- Outer skin of the upper chest of a biped robot: looks, and protection from knocks and grit.
- Datum: the middle of the crease where it meets the lower panel, on the outer face.
- It covers a plastic frame that reaches 140 mm up from the crease. The front is flat to 85 mm on either side, then falls back at 35° as far as the torso's sides, 120 mm from the middle.
- The lower panel leans the other way: the two faces meet at 9° and must not touch, also along the sloping flanks.
- The frame takes 2.9 mm tapping screws. It has windows behind the front, up to 43 mm either side of the middle and again from 57 to 77 mm; they end 17 mm from its top and bottom.
- It comes off for service.
- Two a year.

Flat faces with two straight bends suit sheet, and at two a year laser and press brake need no tool of their own. I use 5052-H32, 1.5 mm thick, which bends cleanly round a 2 mm inside radius, and paint it.

Each flank is 42 mm wide and folded back 35°, so the panel is about 239 mm wide and stays within the torso's sides.

The crease needs care. The flanks lie up to 24 mm behind the front, and since the panels lean towards each other there, flanks cut square on both panels would overlap by almost 4 mm. The lower edge is therefore cut back at 5°, and starts 0.2 mm from the crease at the front.

Seven screws hold the front and two hold each flank. They sit where the frame has solid ribs, at 50 mm either side and along the top. The holes are 3.4 mm, which gives the 2.9 mm screws some room for the bends' tolerance.

The model, in FreeCAD:

```python
"""Upper chest panel."""

import math
import FreeCAD as App
import Part
from FreeCAD import Vector

CLEAR = {3: 3.4, 4: 4.5, 5: 5.5, 6: 6.6}
CREASE = (100, 428)
NECK = (85, 568)
PANEL = 1.5
CHEST_FLAT = 85
BEVEL = 35
BEVEL_WIDTH = 42
UPPER_CHEST = {
    "end": NECK,
    "face": [(y, s) for y in (-50, 50) for s in (65, 115, 133)] + [(0, 133)],
    "bevels": (25, 115),
}
BEVEL_SCREW = 20
BEND_R = 2
MITRE_GAP, MITRE_ANGLE = 0.2, 5  # where the two halves of the chest meet


def polar(radius, angle, about=(0, 0)):
    return (about[0] + radius * math.cos(math.radians(angle)),
            about[1] + radius * math.sin(math.radians(angle)))


def drilled(shape, place, spots, d, depth):
    """Holes into the face that lies in the XY plane of the placement."""
    holes = []
    for x, y in spots:
        hole = Part.makeCylinder(d / 2, depth + 2, Vector(x, y, -depth - 1))
        holes.append(hole.transformed(place.toMatrix()))
    return shape.cut(holes)


def chest_length(chest):
    return math.dist(CREASE, chest["end"])


def on_bevel(hand):
    """On a bevel's outer face, in the line of its screws."""
    turn = App.Rotation(Vector(0, 1, 0), hand * BEVEL)
    return App.Placement(Vector(hand * CHEST_FLAT, 0, 0) + turn.multVec(Vector(hand * BEVEL_SCREW, 0, 0)), turn)


MITRE = App.Placement(Vector(0, MITRE_GAP, 0), App.Rotation(Vector(1, 0, 0), MITRE_ANGLE))


def chest_section(depth):
    """The face of a panel, moved in by depth."""
    bend = CHEST_FLAT - depth * math.tan(math.radians(BEVEL / 2))
    tip = polar(BEVEL_WIDTH - CHEST_FLAT + bend, -BEVEL, (bend, -depth))
    return [tip, (bend, -depth), (-bend, -depth), (-tip[0], tip[1])]


def bends(shape, z):
    """The lengthwise edges at height z."""
    return [e for e in shape.Edges if e.BoundBox.YLength > 1 and abs(e.CenterOfMass.z - z) < 0.01]


chest = UPPER_CHEST

outer, inner = chest_section(0), chest_section(PANEL)
points = [Vector(x, 0, z) for x, z in outer + inner[::-1]]
profile = Part.Face(Part.makePolygon(points + points[:1]))
piece = profile.extrude(Vector(0, chest_length(chest), 0))
piece = piece.makeFillet(BEND_R + PANEL, bends(piece, 0))
piece = piece.makeFillet(BEND_R, bends(piece, -PANEL))

waste = Part.makeBox(300, 50, 100, Vector(-150, -50, -50))
piece = piece.cut(waste.transformed(MITRE.toMatrix()))

piece = drilled(piece, App.Placement(), chest["face"], CLEAR[3], PANEL)
for hand in (1, -1):
    piece = drilled(piece, on_bevel(hand), [(0, s) for s in chest["bevels"]], CLEAR[3], PANEL)

result = piece
Part.show(result)
```
